This is the top cover of a bench controller, 426 x 346 mm. It also serves as the table for a 1.9 kg test fixture, which stands on a soft pad that may lie anywhere from the front to y = 248 mm. Here x runs from the middle and y back from the front panel.

The case supports the cover along all four edges. M3 screws go down into it at (±205.5, 50), (±205.5, 290) and (±170, 338.5). About 25 W of heat must leave without a fan, through at least 2,300 mm² of openings that the pad can't cover. A catch tray, 360 x 70 mm and centred at y = 275.5, will hang underneath on studs at x = ±168, y = 255.5 and 295.5. All openings must lie well inside it. The case holds mains parts, so the cover also needs an earth wire, on an M4 stud welded on underneath at (70, 220) and kept free of paint. Sag under the fixture should stay below 1.5 mm. We need ten a year.

Since the case carries all four edges, the lid can be a flat sheet with no folds. It is laser-cut from 1.2 mm DC01 steel and powder coated after the five studs are welded on and masked, so that the earth wire and the tray's nuts meet bare metal.

With the fixture's 19 N taken at the very middle, the sag is 0.0135 x 19 x 346² / 33,000 = 0.9 mm. The pad spreads the load, so the real figure is lower.

The air leaves by one row of 45 slots, 3 x 19 mm at a pitch of 7. That gives 2,565 mm² and keeps 4 mm of steel between slots. The row spans 311 mm and runs from y = 266 to 285, which clears the pad by 18 mm and leaves the tray about 25 mm of overlap on every side. The front edge ends 0.3 mm behind the panel. Six 3.4 mm holes take the M3 screws.

The part in FreeCAD (millimetres):

```python
"""Lid."""

import FreeCAD as App
import Part
from FreeCAD import Vector

CLEAR = {3: 3.4, 4: 4.5, 5: 5.5, 6: 6.6}  # clearance holes
SHEET = 1.2
CASE_W = 426
CASE_D = 346
SCREW_EDGE = 7.5  # case screws from the edge
COVER_GAP = 0.3  # lid to the front panel
COVER_SIDE_Y = (50, 290)
COVER_REAR_X = 170
COVER_SCREWS = [(s * (CASE_W / 2 - SCREW_EDGE), y) for s in (-1, 1) for y in COVER_SIDE_Y] + [(s * COVER_REAR_X, CASE_D - SCREW_EDGE) for s in (-1, 1)]
VENTS, VENT_PITCH, VENT_W, VENT_L, VENT_Y = 45, 7, 3, 19, 275.5
CORNER_R = 1


def cover_outline():
    """The lid's outline, with its screw holes and vents."""
    core = Part.makePlane(
        CASE_W - 2 * CORNER_R,
        CASE_D - COVER_GAP - 2 * CORNER_R,
        Vector(-CASE_W / 2 + CORNER_R, COVER_GAP + CORNER_R, 0),
    )
    outline = core.makeOffset2D(CORNER_R)  # rounds the corners
    cuts = [Part.Face(Part.Wire(Part.makeCircle(CLEAR[3] / 2, Vector(x, y, 0)))) for x, y in COVER_SCREWS]
    for i in range(VENTS):
        x = (i - (VENTS - 1) / 2) * VENT_PITCH
        cuts.append(Part.makePlane(VENT_W, VENT_L, Vector(x - VENT_W / 2, VENT_Y - VENT_L / 2, 0)))
    return outline.cut(cuts)


lid = cover_outline().extrude(Vector(0, 0, SHEET))

result = lid
Part.show(result)
```
